- Guides a strut under the calf frame of a leg exerciser: the strut slides through it while it turns on the frame.
- 1,600 a year, two per machine.
- Strut: chromed 16 mm tube with bends of 40 mm centre-line radius. Its ends are finished and no larger than the tube, and this part has to be threaded on over an end and a bend.
- Liner: slit polymer ring, 16.3 bore, 19.3 outside, 8 wide, fitted afterwards from one end.
- Closing ring: 18 bore, 20.54 outside, 5.9 long, pressed in behind the liner.
- Frame: plain bush, 8 bore, 7.5 deep, square to the strut. Its face is 12.2 mm from the strut's axis.
- Load: up to 250 N across the strut; 170 mm of slow sliding.

The sleeve must be closed yet pass a bend, and that sets its narrowest bore. In a 40 mm bend the 16 mm tube needs a way of 48 - √(32² - 10²) = 17.6 mm over a 20 mm sleeve. I bore it 18 mm.

The liner drops into a 19.4 mm seat against a shoulder, and the closing ring is pressed into a 20.5 mm mouth behind it. The strut then touches only polymer. The outside is 23 mm, which leaves 1.25 mm of wall round the ring.

One solid piece carries the trunnion, 7.96 mm across and 7.5 mm long, on a flat back 12 mm from the strut's axis. At 250 N its root sees 250 × 12 / 49.5 = 61 MPa, which brass carries. C360 also cuts fast and takes chrome, and this shape is all milling and boring. The trunnion's end is chamfered to enter the bush.

The model, in CadQuery:

```python
"""Swivel. The strut slides along x in the liner and touches no metal. Empty, the sleeve passes one end of the strut and the bend next to it; the liner then slides in from +x."""

import math
import cadquery as cq


def sin(degrees):
    return math.sin(math.radians(degrees))


def cos(degrees):
    return math.cos(math.radians(degrees))


STRUT_D = 16
SWIVEL_D = 23
SWIVEL_L = 20
SWIVEL_BACK = 12
SWIVEL_BOSS_D = 14
TRUNNION_D = 8
TRUNNION_L = 7.5
LINER_W = 8
LINER_T = 1.5
SWIVEL_WAY, LINER_BORE, TRUNNION_JOURNAL, TRUNNION_EDGE = STRUT_D + 2, STRUT_D + 0.3, TRUNNION_D - 0.04, 0.5
LINER_D, LINER_ROOM, RETAINER_SEAT, RETAINER_EDGE = LINER_BORE + 2 * LINER_T, LINER_W + 0.2, 20.5, 0.3
LINER_SEAT = LINER_D + 0.1
RETAINER_L = (SWIVEL_L - LINER_ROOM) / 2
SWIVEL_FLANK = math.degrees(math.atan2(SWIVEL_BOSS_D / 2, SWIVEL_BACK) + math.acos(SWIVEL_D / math.hypot(SWIVEL_BOSS_D, 2 * SWIVEL_BACK)))
SWIVEL_SIDE = [(SWIVEL_BOSS_D / 2, SWIVEL_BACK), (SWIVEL_D / 2 * sin(SWIVEL_FLANK), SWIVEL_D / 2 * cos(SWIVEL_FLANK))]  # from the back to the round


def swivel_section():
    back = SWIVEL_SIDE[::-1] + [(-x, y) for x, y in SWIVEL_SIDE]
    return (
        cq.Workplane("YZ")
        .moveTo(*back[0])
        .lineTo(*back[1])
        .lineTo(*back[2])
        .lineTo(*back[3])
        .threePointArc((0, -SWIVEL_D / 2), back[0])
        .close()
        .moveTo(0, 0)
        .circle(SWIVEL_WAY / 2)
    )


trunnion = cq.Workplane("XY", origin=(0, 0, SWIVEL_BACK)).circle(TRUNNION_JOURNAL / 2).extrude(TRUNNION_L)

swivel = (
    swivel_section()
    .extrude(SWIVEL_L / 2, both=True)
    .copyWorkplane(cq.Workplane("YZ", origin=(SWIVEL_L / 2, 0, 0)))
    .pushPoints([(0, 0)])
    .hole(LINER_SEAT, RETAINER_L + LINER_ROOM)
    .pushPoints([(0, 0)])
    .cskHole(RETAINER_SEAT, RETAINER_SEAT + 2 * RETAINER_EDGE, 90, RETAINER_L)
    .union(trunnion)
    .edges(">Z")
    .chamfer(TRUNNION_EDGE)
)

result = swivel
```
